Twin fins carry a rudder each on this drone; we need 24 rudders a year. All positions run along the hinge, upward from the plane of the drive horn.

- The fin's hollow rear edge runs from −153 to 237 mm and is open at both ends. Its radius is 4.8 mm about the hinge axis.
- Fixed lugs, 3 mm thick and 2.1 mm in radius, at −130, 30 and 215 mm. A 2 mm wire goes through them. The fin is nylon and grows with heat by about 0.1 mm per metre and degree.
- Trailing edge 39 mm behind the axis.
- The horn's foot sits 3 mm from the hinge plane. It reaches from 3 to 15 mm behind the axis and is 15 mm long along the hinge. Its two 2.2 mm screws stand 11 mm behind the axis, 9 mm apart, and enter from the opposite face.
- Horns are on the inner face, so left and right rudders are driven from opposite sides.
- Travel ±25°, pushrod force 68 N at 22 mm from the axis.
- It stands outdoors and gets handled at its lower corner.

The horn changes faces between left and right, so I give the rudder a symmetrical section and a horn seat on both faces. One part then fits either fin.

It is sintered in PA12, hollow, with a 0.8 mm skin. It runs from −153 to 237 mm, flush with the fin at both ends. The nose radius of 4.3 mm keeps 0.5 mm of air in the fin's hollow. Two 1 mm ribs, at −65 and 125 mm, support the longer hollow stretches.

The lug slot at 30 mm is 3.8 mm wide and locates the rudder; those at −130 and 215 mm are 6 mm wide. Rudder and fin grow alike, so heat asks for no extra room, but print tolerance does. At the usual ±0.3%, the 345 mm between the outer lugs can differ by 2.1 mm between the two pieces, and slots of 3.8 mm throughout would take up only 0.8 mm. From the lug at 30 mm to the farthest one, 185 mm away, the difference is up to 1.1 mm; with the 0.4 mm of play at the locating lug that makes 1.5 mm, which a 6 mm slot has to each side of its lug. The slots are open toward the front, and the rudder is pushed onto the lugs before the wire goes in.

At the horn the section is solid: 68 N × 22 mm is 1.5 N m, which two screws carry right through it. The lower rear corner is rounded to 10 mm so that it does not chip or catch. Above an end wall of 1.2 mm, like the upper one, the rounding would cut into the hollow and leave a slit 2.7 mm long and up to 0.4 mm wide. So the lower end wall is 4 mm thick, which keeps 0.8 mm of skin round the corner. A 4 mm passage empties the powder.

CAD program (CadQuery, mm):

```python
"""Rudder. Drawn with y up the hinge from the horn's plane and x forward; the result is then turned 45 degrees about x, as it lies in the printer."""

import math
import cadquery as cq

PRINT_WALL = 0.8
RUDDER_CHORD = 39
RUDDER_R = 4.3
WIRE_D = 2
LUG_W = 3
LUG_PLAY = (0.4, 1.5)  # to each side of the lug that locates the rudder, and of the outer two, for print tolerance
LUG_R = 2.1
RUDDER_LUGS = (-130, 30, 215)
RUDDER_SPAN = (-153, 237)
RIBS = (-65, 125)
HORN_SCREWS = [(-11, -4.5), (-11, 4.5)]
HORN_SEAT = 3  # height of the horn's foot


def about(middle, size):
    return middle - size / 2, middle + size / 2


def polar(r, angle):
    return r * math.cos(math.radians(angle)), r * math.sin(math.radians(angle))


def teardrop(r, chord, y, wall=0.0):
    """A round nose about the hinge, with straight sides to a trailing edge 1 mm thick."""
    def touch(up):
        x, z = -chord, up * 0.5
        return polar(r, math.degrees(math.atan2(z, x) - up * math.acos(r / math.hypot(x, z))))

    outline = (
        cq.Workplane("XZ", origin=(0, y, 0))
        .moveTo(*touch(1))
        .threePointArc((r, 0), touch(-1))
        .lineTo(-chord, -0.5)
        .lineTo(-chord, 0.5)
        .close()
    )
    return outline.offset2D(-wall, "intersection") if wall else outline


y0, y1 = RUDDER_SPAN
slots = {y: LUG_W + 2 * LUG_PLAY[y != RUDDER_LUGS[1]] for y in RUDDER_LUGS}

# The lower end wall is thicker, so that the rounded heel stays clear of the hollow
solid = sorted([
    (y0, y0 + 4),
    (y1 - 1.2, y1),
    (-9, 9),
    *(about(y, 1) for y in RIBS),
    *(about(y, slots[y] + 3.2) for y in RUDDER_LUGS),
])

rudder = teardrop(RUDDER_R, RUDDER_CHORD, y0).extrude(-(y1 - y0))
for (_, a), (b, _) in zip(solid, solid[1:]):
    if b > a:
        rudder = rudder.cut(teardrop(RUDDER_R, RUDDER_CHORD, a, PRINT_WALL).extrude(-(b - a)))

# hinge wire
rudder = rudder.cut(
    cq.Workplane("XZ", origin=(0, y0, 0)).circle((WIRE_D + 0.4) / 2).extrude(-(y1 - y0))
)
# lets the powder out
rudder = rudder.cut(
    cq.Workplane("XZ", origin=(-LUG_R - 3.6, y0, 0)).circle(2).extrude(-(y1 - y0))
)

# slots for the lugs
back, front = -LUG_R - 0.4, RUDDER_R + 1
for y in RUDDER_LUGS:
    rudder = rudder.cut(
        cq.Workplane("XY")
        .box(front - back, slots[y], 2 * (RUDDER_R + 1))
        .translate(((back + front) / 2, y, 0))
    )

# seats for the horn, and its screws
for up in (1, -1):
    rudder = rudder.cut(
        cq.Workplane("XY")
        .box(12.6, 15.6, 20 - HORN_SEAT)
        .translate((-9, 0, up * (20 + HORN_SEAT) / 2))
    )
rudder = rudder.cut(
    cq.Workplane("XY").pushPoints(HORN_SCREWS).circle(1.2).extrude(20, both=True)
)

# rounded heel
heel = (
    cq.Workplane("XY", origin=(-RUDDER_CHORD - 1, y0 - 1, -5))
    .box(11, 11, 10, centered=False)
    .cut(cq.Workplane("XY", origin=(-RUDDER_CHORD + 10, y0 + 10, 0)).circle(10).extrude(6, both=True))
)
rudder = rudder.cut(heel)

result = rudder.rotate((0, 0, 0), (1, 0, 0), 45)
```
